Shaft for a servo motor: 24 N m peak, 4,500 rpm, 1,500 a year. Positions are from the mounting face, plus toward the pinion.

- Pinion: shank 16.04 x 22, teeth from 77.5. It loads the shaft at 90 with 3.2 kN across and 1.1 kN along, either way.
- Lip seal for a 30 shaft, 64.5 to 71.5, with oil in front.
- Bearing 30 x 72 x 19 from 35.5 to 54.5, which takes the thrust.
- Rotor core, bore 34.1, from -61.5 to 19; key 10 x 8 x 70; a 4 mm ring of 33.92 bore at each end.
- Bearing 25 x 52 x 15, from -87 to -72.
- Brake: bore of 27 from -90 to -121, then a hub of 20 bore from -123 to -139; key 6 x 6 x 14.
- Resolver rotor, 9.52 bore, -143 to -159; key 2 x 2 x 8, M4 screw.

Everything slides on from one end or the other, so the largest diameter, a 40 mm shoulder from 23 to 35.5, sits in between and the steps fall away both ways. It is 42CrMo4, turned from both ends, with its seats ground.

At the front circlip's groove, 28.6 mm across and bored to 16, the pinion's 3.2 kN × 34.5 mm = 110 N m gives 53 MPa before the notch, low for this steel. The bearing is held between the shoulder and a circlip groove at 55.5, which leaves 1 mm for a shim to take up the play.

The seal's track is 29.94 mm, just under the bearing's bore, so the bearing passes without scratching it. It is hardened to 54 HRC. The pinion's bore is 16 H6 and 25 deep, 3 more than the shank.

Behind, the seats step down from 34 to 25, 20 and 9.5 mm. All three keyways face the same way, so one milling set-up cuts them.

CAD program (CadQuery, mm):

```python
"""Shaft."""

import math
import cadquery as cq

LEAD_IN = 0.5
REGISTER_PLAY = 0.01  # comes off the tail, so that the resolver's rotor slides on
BEARING_GRIP = 0.01
PITCH = {3: 0.5, 4: 0.7, 5: 0.8, 6: 1.0}
SEAM_Z = -87
LEDGE_Z = 61.5
REAR_L = 57
WALL_BACK = -6
COVER_SEAT_DEPTH = 6
SHIELD_SPIGOT_L = 7
FRONT_BEARING = (30, 72, 19, 44.6)  # L10 under the pinion at 11 N m: 12,500 h at 3,000 rpm, 38,000 h at an axis's mean 1,000 rpm
REAR_BEARING = (25, 52, 15, 33.6)
FRONT_BEARING_Z = LEDGE_Z - SHIELD_SPIGOT_L - FRONT_BEARING[2]
REAR_BEARING_Z = SEAM_Z
BEARING_SHIM = (30.1, 42, 1)  # DIN 988, made up to 1.4 at most with thin rings on the bearing's side, so that the inner ring has under 0.05 of end play
CIRCLIP_30 = (28.6, 1.6, 1.5, 5, 3.5, 4.2)
CIRCLIP_20 = (19, 1.3, 1.2, 4, 2.6, 3.6)
SHEET_T, SHEETS = 0.35, 230
STACK_L = SHEET_T * SHEETS
STACK_FRONT_Z = 19
STACK_Z = STACK_FRONT_Z - STACK_L
ROTOR_BORE = 34
BALANCE_T = 4
ROTOR_KEY = (10, 8, 70, 5, 3.3)  # DIN 6885 A: width, height, length, depth in the shaft, depth in the hub
COLLAR_D, COLLAR_Z, TRACK_END_Z = 26, 77.5, 73
TRACK_D, TRACK_Z = 29.94, 63.6
SHAFT_SHOULDER_D, REAR_SHOULDER_D, BRAKE_NECK_D = 40, 31, 24
HUB_BORE, TAIL_D, TAIL_CENTRE_D = 20, 9.52, 5.5
TAIL_KEY = (2, 2, 8, 1.2, 1)  # DIN 6885 A
SHANK_D = 16
SHANK_L = 22
CORE_L = 23
AIR_GAP = 0.2  # at 130 C and 21.6 V the coil pulls 1,640 N, and 980 N when the gap has worn to 0.4
ARMATURE_T = 7.8
HUB_RECESS_DEPTH = 3
HUB_L = 16
HUB_CLEAR = 2
HUB_KEY = (6, 6, 14, 3.5, 2.8)  # DIN 6885 A
CORE_Z = SEAM_Z + WALL_BACK
POLE_Z = CORE_Z - CORE_L
SPRING_Z = POLE_Z - AIR_GAP
ARMATURE_Z = SPRING_Z - ARMATURE_T
HUB_Z = ARMATURE_Z + HUB_RECESS_DEPTH - HUB_CLEAR - HUB_L
COVER_T = 6
CAN_SINK = 2
RESOLVER_L = 16
RESOLVER_SINK = 1
RESOLVER_SHIM = (10, 16, 0.5)  # DIN 988, picked from 0.1 to 1 so that rotor and stator stand level within 0.1
TAIL_WASHER_T = 3
TAIL_SCREW_L = 12
COVER_Z = SEAM_Z - REAR_L + COVER_SEAT_DEPTH
COVER_FACE_Z = COVER_Z - COVER_T
CAN_Z = COVER_FACE_Z + CAN_SINK
RESOLVER_Z = CAN_Z - RESOLVER_SINK - RESOLVER_L
TAIL_Z = RESOLVER_Z + 0.5


def tan(degrees):
    return math.tan(math.radians(degrees))


def turned(*corners):
    """A solid turned about the Z axis, from the (radius, z) corners of half its section."""
    return cq.Workplane("XZ").polyline(corners).close().revolve(360, (0, 0, 0), (0, 1, 0))


def ring(bore, d, z0, z1):
    """A plain ring."""
    return cq.Workplane("XY", origin=(0, 0, z0)).circle(d / 2).circle(bore / 2).extrude(z1 - z0)


def thread_depths(size, engaged):
    """How deep a blind hole is tapped, and drilled at full diameter, for a screw that goes in so far."""
    return engaged + 2 * PITCH[size], engaged + 4 * PITCH[size]


def tapped_hole(size, engaged):
    """A blind tapped hole, down from z = 0, with its countersink and the drill's point."""
    tapped, drilled = thread_depths(size, engaged)
    r, core = size / 2, (size - PITCH[size]) / 2
    return turned((0, 0), (r + 0.2, 0), (r, -0.2), (r, -tapped), (core, -tapped), (core, -drilled), (0, -drilled - core / tan(70)))


ROTOR_SHOULDER_Z = STACK_FRONT_Z + BALANCE_T
ROTOR_SEAT_END_Z = STACK_Z - BALANCE_T - 2
REAR_SHOULDER_Z = REAR_BEARING_Z + REAR_BEARING[2]
BEARING_SHIM_Z = FRONT_BEARING_Z + FRONT_BEARING[2]
FRONT_CLIP_Z = BEARING_SHIM_Z + BEARING_SHIM[2]
ROTOR_KEY_Z = STACK_Z + STACK_L / 2
HUB_KEY_Z = HUB_Z + HUB_L / 2
TAIL_KEY_Z = RESOLVER_Z + RESOLVER_L / 2
TAIL_SHOULDER_Z = RESOLVER_Z + RESOLVER_L + RESOLVER_SHIM[2]
SHAFT_FRONT = [(SHAFT_SHOULDER_D, FRONT_BEARING_Z, LEAD_IN), (FRONT_BEARING[0] + BEARING_GRIP, TRACK_Z, 0), (TRACK_D, TRACK_END_Z, 0.8), (COLLAR_D, COLLAR_Z, LEAD_IN)]
SHAFT_TAIL = [(SHAFT_SHOULDER_D, ROTOR_SHOULDER_Z, LEAD_IN), (ROTOR_BORE, ROTOR_SEAT_END_Z, 1), (REAR_SHOULDER_D, REAR_SHOULDER_Z, 0.3),
              (REAR_BEARING[0] + BEARING_GRIP, REAR_BEARING_Z - 1, 0.4), (BRAKE_NECK_D, HUB_Z + HUB_L, 0.3), (HUB_BORE - 0.02, TAIL_SHOULDER_Z, LEAD_IN),
              (TAIL_D - REGISTER_PLAY, TAIL_Z, LEAD_IN)]
SHAFT_MIDDLE_Z = ROTOR_SHOULDER_Z + 2
TAIL_ENGAGED = TAIL_SCREW_L - TAIL_WASHER_T - (TAIL_Z - RESOLVER_Z)
SHANK_BORE_L = SHANK_L + 3
KEYWAYS = ((ROTOR_KEY, ROTOR_BORE, ROTOR_KEY_Z), (HUB_KEY, HUB_BORE, HUB_KEY_Z), (TAIL_KEY, TAIL_D, TAIL_KEY_Z))


def shaft_profile(steps):
    """(radius, z) from the middle of the shaft to one end."""
    points, z = [], SHAFT_MIDDLE_Z
    for d, end, edge in steps:
        points.append((d / 2, z))
        if edge:
            points.append((d / 2, end - math.copysign(edge, end - z)))
        points.append((d / 2 - edge, end))
        z = end
    return points


shaft = turned((0, COLLAR_Z), *shaft_profile(SHAFT_FRONT)[:0:-1], *shaft_profile(SHAFT_TAIL)[1:], (0, TAIL_Z))
shaft = shaft.cut(ring(CIRCLIP_30[0], SHAFT_SHOULDER_D, FRONT_CLIP_Z, FRONT_CLIP_Z + CIRCLIP_30[1]))
shaft = shaft.cut(ring(CIRCLIP_20[0], BRAKE_NECK_D, HUB_Z - CIRCLIP_20[1], HUB_Z))
# the pinion's seat
r = SHANK_D / 2
shaft = shaft.cut(turned((0, COLLAR_Z), (r + LEAD_IN, COLLAR_Z), (r, COLLAR_Z - LEAD_IN), (r, COLLAR_Z - SHANK_BORE_L), (0, COLLAR_Z - SHANK_BORE_L - r / tan(70))))
shaft = shaft.cut(tapped_hole(4, TAIL_ENGAGED).rotate((0, 0, 0), (1, 0, 0), 180).translate((0, 0, TAIL_Z)))
shaft = shaft.cut(turned((0, TAIL_Z), (TAIL_CENTRE_D / 2, TAIL_Z), (0, TAIL_Z + TAIL_CENTRE_D / 2 / tan(30))))  # seat for the tailstock's centre
for (width, _, length, depth, _), d, z in KEYWAYS:
    floor = cq.Plane(origin=(0, d / 2 - depth, z), xDir=(0, 0, 1), normal=(0, 1, 0))
    shaft = shaft.cut(cq.Workplane(floor).slot2D(length, width).extrude(10))

result = shaft
```
